Datum: x from the case's left side, y back from the front of the 1.0 mm sheet before the fan, z from this piece's outer face.
- Closes a sheet-steel base whose walls' inner faces are at x 1.0 and 85.4; case length 196.9.
- Base tabs, 2.4 wide, at left, y 78.5 and 179, z 35-36, reaching x 3.2.
- M3 screws come through the base's walls at y, z: left (130, 8); right (122, 8), (170, 8). One goes through this piece into the front panel at x 36.8, y 5.5.
- Fan 40 x 40 x 28, centre x 61.8, fills the full height.
- Latch on the left wall up to y 71, z 27-37.
- Three earthing clips at y 58.3, x 22.6, 43.2, 63.8: slot pairs 15 x 1.6, 8.4 apart.
- Inside both base walls: a further clip's hooks, y 58.3, z 8.8-23.2. Left: the earth stud's nut and terminal, y 28-34, z 8.8-21. Right: foam between fan and wall, y 9-29, z 7-35, and a live control card, x 78.6-80.2, y 72-114.
- Closes the front below z 17.6 round a mains inlet, body 19.6 x 27.5, centre x 18, z 21, panel face y 5.
- Rear: 2.5 l/s of air out; a board passes at z 30.4-32.
- 50,000 yearly.

A second U that nests in the base does most of this: galvanised DX51D, 1.0 mm, from a progressive die. Its walls leave 0.1 mm of play a side.

Two L-shaped slots in the left wall drop over the base's tabs, and a 3.5 mm slide forward hooks them. That holds the left side with a single screw; the right takes two. All three go into drawn M3 collars, because 1.0 mm of sheet gives only two turns of thread.

Both walls drop to 6.5 mm near the front, on the left to clear the latch, the earth stud and a clip's hooks, on the right the foam and a clip's hooks. The floor is cut out 41 x 30.8 for the fan.

The rear lip is the grille: 52 holes of 4.4 mm at 6 mm pitch, 995 mm2 in all, so the air leaves at 2.5 m/s. It stops at z 28.6, under the board. A short front lip, notched for the inlet's body, closes the space below the panel.

The part in FreeCAD (millimetres):

```python
"""Cover."""

import FreeCAD as App
import Part
from FreeCAD import Vector

W, L, H = 86.4, 196.9, 40
T, R = 1.0, 1.0  # sheet; inside radius
BEND = T + R
RELIEF, FIT = 1.0, 0.1  # FIT: the cover's play a side between the base's walls
STEP_X, STEP_Y = 31, 5  # the panel steps back to the inlet
COLLAR_H, M3, PLAY = 1.1, 3, 0.3
SINK_D = 5.5
SINK_HOLE = 4.3
COVER_SCREW = (36.8, 5.5)
LEFT_SCREWS, RIGHT_SCREWS = [(130, 8)], [(122, 8), (170, 8)]  # clear of the live control card
HOOKS_Y = (78.5, 179)
HOOK_W = 2.4
HOOK_Z = 36
SLIDE = 3.5
LOW_WALL = 6.5  # the cover's wall beside latch, clips and foam
LIP_X, SEAM_Z = 26.2, 17.6
GRILLE_H, VENT, VENT_PITCH, VENTS = 28.6, 4.4, 6, (13, 4)  # rear grille
CLIP_Y = 58.3
CLIP_PITCH = 20.6
CLIP_SPAN = 8.4
SLOT_L = 15
SLOT_W = 1.6
FAN_X = 61.8
FAN_CUT_W = 41
FAN_CUT_Y = 30.8
INLET_X, INLET_Z = 18, 21
INLET_BODY = (19.6, 27.5, 17)

X, Y, Z = Vector(1, 0, 0), Vector(0, 1, 0), Vector(0, 0, 1)


def span(x, y, z):
    """A block between its limits."""
    size = [high - low for low, high in (x, y, z)]
    return Part.makeBox(*size, Vector(x[0], y[0], z[0]))


def rounded(block, axis, radius):
    """The block with its four edges along the axis rounded."""
    edges = [e for e in block.Edges if abs(e.tangentAt(e.FirstParameter).dot(axis)) > 0.5]
    return block.makeFillet(radius, edges)


def strap(start, end, y, way, height):
    """A lip bent up from the floor, between two x; y is its outer face, way points to the floor."""
    x = (start, end)
    far = y + way * 3 * BEND
    outer = rounded(span(x, sorted((y, far)), (0, height + BEND)), X, BEND)
    inner = rounded(span(x, sorted((y + way * T, far)), (T, height + BEND)), X, R)
    return outer.cut(inner).common(span(x, sorted((y, y + way * (BEND + 1))), (0, height)))


def collars(body, x, way, places):
    """Drawn collars, tapped M3."""
    for y, z in places:
        body = body.fuse(Part.makeCylinder((M3 + T) / 2, COLLAR_H, Vector(x, y, z), X * way))
    for y, z in places:
        start = Vector(x - T - COLLAR_H, y, z)
        body = body.cut(Part.makeCylinder(M3 / 2, 2 * (T + COLLAR_H), start, X))
    return body


left, right, top, lip = T + FIT, W - T - FIT, H - BEND, T + FIT + BEND + 0.2
length = (0, L - BEND)
outer = rounded(span((left, right), length, (0, H + BEND)), Y, BEND)
inner = rounded(span((left + T, right - T), length, (T, H + BEND)), Y, R)
cover = outer.cut(inner).common(span((0, W), (-1, L), (0, top)))

# front edge and fan cut-out
fan_cut = span((FAN_X - FAN_CUT_W / 2, FAN_X + FAN_CUT_W / 2), (-1, FAN_CUT_Y), (0, H))
cover = (
    cover.cut(span((-1, LIP_X + RELIEF), (-1, STEP_Y + BEND), (0, H)))
    .cut(span((LIP_X, STEP_X), (-1, STEP_Y), (0, H)))
    .cut(rounded(fan_cut, Z, 0.4))
    .cut(span((FAN_X, W), (-1, BEND + PLAY), (0, H)))
)

# left wall: low beside the latch, then two L slots
wall = (0, 2 * T + FIT)
cover = cover.cut(rounded(span(wall, (0, HOOKS_Y[0] - SLIDE), (LOW_WALL, H)), X, 0.4))
for y in HOOKS_Y:
    start = y - SLIDE - HOOK_W / 2 - 0.4
    slot = span(wall, (start, y + HOOK_W / 2 + 0.4), (HOOK_Z - BEND - PLAY, HOOK_Z + PLAY))
    entry = span(wall, (start, y - SLIDE + HOOK_W / 2 + 0.4), (HOOK_Z - 1, H))
    cover = cover.cut(rounded(slot, X, 0.4)).cut(entry)

# right wall: low beside the foam and the clip's hooks
low = span((W - 2 * T - FIT, W), (-1, CLIP_Y + CLIP_SPAN / 2 + 2), (LOW_WALL, H + 1))
cover = cover.cut(rounded(low, X, 1))

# The front lip closes the inlet's opening.
w, h = INLET_BODY[0] / 2 + 0.1, INLET_BODY[1] / 2 + 0.1
inlet_opening = rounded(
    span((INLET_X - w, INLET_X + w), (STEP_Y, STEP_Y + T), (INLET_Z - h, INLET_Z + h)), Y, 0.4
)
front = span((T + 0.2, LIP_X), (STEP_Y, STEP_Y + T), (BEND + RELIEF, SEAM_Z - PLAY)).cut(inlet_opening)
cover = cover.fuse(strap(lip, LIP_X, STEP_Y, 1, BEND + 1)).fuse(front)

# The rear lip is the grille
vent = rounded(span((-VENT / 2, VENT / 2), (L - T, L), (-VENT / 2, VENT / 2)), Y, 0.5)
vents = []
for i in range(VENTS[0]):
    for j in range(VENTS[1]):
        x = W / 2 + (i - (VENTS[0] - 1) / 2) * VENT_PITCH
        z = (GRILLE_H + BEND) / 2 + (j - (VENTS[1] - 1) / 2) * VENT_PITCH
        vents.append(vent.translated(Vector(x, 0, z)))
cover = cover.fuse(strap(lip, W - lip, L, -1, GRILLE_H)).cut(vents)

clip_slot = rounded(span((-SLOT_L / 2, SLOT_L / 2), (-SLOT_W / 2, SLOT_W / 2), (0, T)), Z, 0.4)
clip_slots = [
    clip_slot.translated(Vector(W / 2 + i * CLIP_PITCH, CLIP_Y + j * CLIP_SPAN / 2, 0))
    for i in (-1, 0, 1)
    for j in (-1, 1)
]
cover = cover.cut(clip_slots)

underside = Vector(*COVER_SCREW, 0)
sink = Part.makeCone(SINK_D / 2, SINK_HOLE / 2, (SINK_D - SINK_HOLE) / 2, underside)
cover = cover.cut(Part.makeCylinder(SINK_HOLE / 2, T, underside)).cut(sink)

cover = collars(cover, 2 * T + FIT, 1, LEFT_SCREWS)
cover = collars(cover, W - 2 * T - FIT, -1, RIGHT_SCREWS)

result = cover.removeSplitter()
Part.show(result)
```
